- Supplies link pivots in a hinge's door cup. Two alike go in from opposite sides.
- Datum: the first pivot's axis, y from the cup's midplane. The cup's walls stand from y ±6.35 to ±7.15 and have 2.6 mm holes.
- First pivot: each part carries one side of the outer link, at y 5.05 to 6.25. The inner link, 7.2 mm wide, swings across this axis in the middle, so that space must stay free.
- A second axis, parallel and 5.5 mm away, crosses the whole cup. On one of the two parts it carries the inner link.
- Loads: 330 N on the first pivot, 640 N on the middle of the second.
- Outside the walls there is room to y 11.5, in a closed bore.
- The part must lock itself in place. 6 million are needed each year.

One bent wire can serve both axes: a short stub for the outer link, a bow outside the wall, and a long leg across the cup. The bow also keeps the stub from sliding inward.

The stub ends at y 4.3. It supports the outer link's full side and leaves 0.7 mm to the inner link. The bow has a mean radius of 2.75 mm and reaches y 11.2, within the bore. The stub's tip is chamfered 0.3 mm to find its hole. The long leg's tip is spread to 3.4 × 0.5 mm against the far wall, and that locks the part.

Shear in the 2.5 mm wire is only 65 MPa; bending of the long leg governs. With the 640 N spread over the inner link's 7.2 mm, and 13.5 mm between the middles of the walls, I estimate 1030 MPa at its surface, still to be tested. The wire is therefore 16MnCr5, bent first, then case hardened and nickel plated. The tip is kept soft for spreading.

The model, in CadQuery:

```python
"""Cup wire. J-shaped: the stub lies on y, the long leg beside it."""

import cadquery as cq

WIRE_SPAN = 5.5
PIN_D = 2.5
CUP_T = 0.8
THROAT_W = 12.7
TAIL_D = 3.4
TAIL_H = 0.5
EDGE_R = 0.35
POINT = 0.3  # the chamfer that leads a pin in
STUB_END, BOW_Y = 4.3, 7.2  # the inner link passes between the stubs
THROAT_OUT = THROAT_W / 2 + CUP_T


def spread_tail():
    """The end of the wire as it is spread, from z = 0 down."""
    return (
        cq.Workplane("XY")
        .circle(TAIL_D / 2)
        .extrude(-TAIL_H)
        .faces("<Z")
        .edges()
        .fillet(EDGE_R)
    )


path = (
    cq.Workplane("XY")
    .moveTo(0, STUB_END)
    .lineTo(0, BOW_Y)
    .threePointArc((WIRE_SPAN / 2, BOW_Y + WIRE_SPAN / 2), (WIRE_SPAN, BOW_Y))
    .lineTo(WIRE_SPAN, -THROAT_OUT)
)

wire = (
    cq.Workplane("XZ", origin=(0, STUB_END, 0))
    .circle(PIN_D / 2)
    .sweep(path)
    .faces(cq.selectors.NearestToPointSelector((0, STUB_END, 0)))
    .edges()
    .chamfer(POINT)
)

tail = (
    spread_tail()
    .rotate((0, 0, 0), (1, 0, 0), -90)
    .translate((WIRE_SPAN, -THROAT_OUT, 0))
)

result = wire.union(tail)
```
